The wearer of a prosthetic leg locks the knee with a lever on either side. This shaft joins both levers to the pawl between them. Positions are from the knee's middle.
- Yoke: a 6 mm bore on each side, from 15 to 25.5 mm, open below as far as 22 mm. The pawl's load presses the shaft forward and up, against the closed wall.
- Pawl: 19 mm wide, 6 mm bore, held to the shaft by a 2 mm cross pin in the middle.
- Levers: 1.9 mm thick, inner face at 25.7 mm. Each has a 6.1 mm hole with two flats 4.9 mm apart, square to the cross pin, and is held by an M3 screw with a washer.
- Motion: 15 degrees, by finger.
- Load with the knee locked: 3.7 kN on the pawl, at 70 degrees to the cross pin.
- Fresh water.
- 1,000 a year.

The pawl's load sets the strength. Each side of the yoke takes 1.85 kN, 5.5 mm from the pawl's face. That bends the shaft with at least 10.2 Nm, or about 490 MPa at 5.96 mm diameter. I use 420 stainless, hardened. Inside the pawl its hub stiffens the shaft, and the 2 mm pin hole runs within 20 degrees of the neutral plane, where it weakens the shaft little.

A plain cylinder slides in through the yoke and pawl from one side, and can be ground centreless to run with 0.04 mm of clearance.

At each end two flats, 4.8 mm apart, start 25.7 mm out. Their steps carry the levers' inner faces, 0.2 mm off the yoke. The shaft is 55 mm long, so it stops 0.1 mm inside the levers' outer faces. The M3 screws, in threads 7 mm deep, therefore clamp the levers against the steps and not against the shaft's end.

The model, in CadQuery:

```python
"""Lock shaft."""

import cadquery as cq

DRILL_POINT = 0.3  # height of a 118 degree point, in diameters
TAP_RUN_OUT = 2  # in pitches

LOCK_D = 6
LOCK_FLATS = 4.8
LEVER_X = 25.7
LEVER_T = 1.9
PAWL_PIN_D = 2
LOCK_SHAFT_HALF = LEVER_X + LEVER_T - 0.1
TAP_D, TAP_PITCH, TAP_DEPTH = 3, 0.5, 7


def tapped_hole():
    """The tapped hole in the +x end, with its pilot drill's run-out and point."""
    d = TAP_D - TAP_PITCH
    thread_end = LOCK_SHAFT_HALF - TAP_DEPTH
    drill_end = thread_end - TAP_RUN_OUT * TAP_PITCH
    return (
        cq.Workplane("XY")
        .polyline([
            (LOCK_SHAFT_HALF, 0),
            (LOCK_SHAFT_HALF, TAP_D / 2),
            (thread_end, TAP_D / 2),
            (thread_end, d / 2),
            (drill_end, d / 2),
            (drill_end - DRILL_POINT * d, 0),
        ])
        .close()
        .revolve(360, (0, 0, 0), (1, 0, 0))
    )


shaft = (
    cq.Workplane("XY")
    .polyline([
        (-LOCK_SHAFT_HALF, 0),
        (-LOCK_SHAFT_HALF, 2.7),
        (-LOCK_SHAFT_HALF + 0.3, 2.98),
        (LOCK_SHAFT_HALF - 0.3, 2.98),
        (LOCK_SHAFT_HALF, 2.7),
        (LOCK_SHAFT_HALF, 0),
    ])
    .close()
    .revolve(360, (0, 0, 0), (1, 0, 0))
)

# flats for the levers
flats = (
    cq.Workplane("XZ")
    .rarray(2 * (LEVER_X + 2), 2 * (LOCK_FLATS / 2 + 1), 2, 2)
    .rect(4, 2)
    .extrude(LOCK_D / 2, both=True)
)
pawl_pin = cq.Workplane("XY").circle(PAWL_PIN_D / 2).extrude(LOCK_D, both=True)
tap = tapped_hole()

result = shaft.cut(flats).cut(pawl_pin).cut(tap).cut(tap.mirror("YZ"))
```
